One part at the heel of a pallet truck joins its two forks to the lift frame. 300 a year. y is from the centre line, z from the floor, forks down.

The forks are channels, open below, that meet its rear: walls at |y| = 100 to 105 and 270 to 275, z = 10 to 90. Each pushes forward with 29 kN at about z = 66. On its front stand towers at |y| = 100 to 112, lugs at 258 to 270, and a 5 mm rim round its edge, whose top is at z = 222.

Moving lift parts pass through it at |y| = 122 to 187, up to z = 83, and so does a 4 mm cable at |y| = 118, z = 79. Hinged pallet feelers, 60 wide, centred at |y| = 172, must swing through it between z = 114 and 204.6; flush with it they end at 202, but their upper edge rises as they tilt.

The forks' inner walls stand straight behind the towers, so much of the 29 kN goes directly through the plate. It mainly has to tie the parts together round its openings. A flat 6 mm S355 plate, laser-cut in one piece, does that.

It is 550 wide over the forks and runs from z = 10 to 222. The top corners slope off above z = 160.

Each opening for the lift parts runs from |y| = 115 to 190 and up to z = 86, 3 over the moving parts. Its outer upper corner has a radius of 16, which eases the stress beside the fork. The inner one has only 6, as 16 there would touch the cable.

The feelers' windows are 63 wide, from z = 110 to 206, which gives 1.5 beside each feeler, 4 below and, where its upper edge rises in the swing, 1.4 above. A band 24 high remains between the openings, and the windows' lower corners are rounded to 6 because this band carries load.

CAD program (build123d, mm):

```python
"""Carriage plate, drawn flat: x is the brief's y, y is its z, and the thickness runs forward from the rear face at z = 0."""

from math import atan2, cos, degrees, dist, radians, sin, tan
from build123d import *

SIDES = (-1, 1)
FORK_SPAN = 550
FORK_T = 5
FORK_TOP, FORK_BOTTOM = 90, 10
CARRIAGE_T = 6
CARRIAGE_TOP = 222
CARRIAGE_RIM = 5
ROD_WAY, ROD_WAY_R = (115, 190), (6, 16)  # in the carriage plate, for rods and leads: inner and outer edge, and their corners
PADDLE_WINDOW_R = 6  # the lower corners, where the plate carries the fork
SHOULDER_Z, SHOULDER_Y = 160, 213
PADDLE_AT = (14, 178)
PADDLE_Y = 172
PADDLE_W = 60
PADDLE_UP = 24
PADDLE_DOWN = 64


def polar(r, angle, x=0, y=0):
    return x + r * cos(radians(angle)), y + r * sin(radians(angle))


def corners(points, radius):
    """A fold through these corners. A fold is the outer face of a bent sheet, run anticlockwise:
    (start, heading, moves), each move a straight's length or a bend's (outer radius, degrees)."""
    ways = [degrees(atan2(b[1] - a[1], b[0] - a[0])) for a, b in zip(points, points[1:])]
    turns = [0, *((b - a) % 360 for a, b in zip(ways, ways[1:])), 0]
    moves = []
    for a, b, before, after in zip(points, points[1:], turns, turns[1:]):
        moves += [dist(a, b) - radius * (tan(radians(before / 2)) + tan(radians(after / 2))), (radius, after)]
    return points[0], ways[0], moves[:-1]


def fold_line(fold, inset=0):
    """The edges of a fold, so far in from its outer face."""
    start, heading, moves = fold
    here, edges = polar(inset, heading + 90, *start), []
    for move in moves:
        if isinstance(move, tuple):
            r = move[0] - inset
            centre = polar(r, heading + 90, *here)
            middle, there = (polar(r, heading - 90 + move[1] * part, *centre) for part in (0.5, 1))
            edges.append(Edge.make_three_point_arc(here, middle, there))
            heading += move[1]
        else:
            there = polar(move, heading, *here)
            edges.append(Edge.make_line(here, there))
        here = there
    return edges


def within(fold, inset=0):
    """The area that a fold encloses, closed by a straight line."""
    edges = fold_line(fold, inset)
    return Face(Wire([*edges, Edge.make_line(edges[-1] @ 1, edges[0] @ 0)]))


RIM_FOLD = corners([(FORK_SPAN / 2, FORK_BOTTOM), (FORK_SPAN / 2, SHOULDER_Z), (SHOULDER_Y, CARRIAGE_TOP),
                    (-SHOULDER_Y, CARRIAGE_TOP), (-FORK_SPAN / 2, SHOULDER_Z), (-FORK_SPAN / 2, FORK_BOTTOM)], 2 * CARRIAGE_RIM)

sill, lintel = PADDLE_AT[1] - PADDLE_DOWN - 4, FORK_TOP - FORK_T + 1
with BuildPart() as plate:
    with BuildSketch() as outline:
        add(within(RIM_FOLD))
        with Locations([(s * PADDLE_Y, sill) for s in SIDES]):
            Rectangle(PADDLE_W + 3, PADDLE_UP + PADDLE_DOWN + 8, align=(Align.CENTER, Align.MIN), mode=Mode.SUBTRACT)
        fillet(outline.vertices().filter_by(lambda v: abs(v.Y - sill) < 0.01), PADDLE_WINDOW_R)
        with Locations([(s * sum(ROD_WAY) / 2, 0) for s in SIDES]):
            Rectangle(ROD_WAY[1] - ROD_WAY[0], 2 * lintel, mode=Mode.SUBTRACT)
        for y, r in zip(ROD_WAY, ROD_WAY_R):
            fillet(outline.vertices().filter_by(lambda v: dist((abs(v.X), v.Y), (y, lintel)) < 0.01), r)
    extrude(amount=CARRIAGE_T)

result = plate.part
```
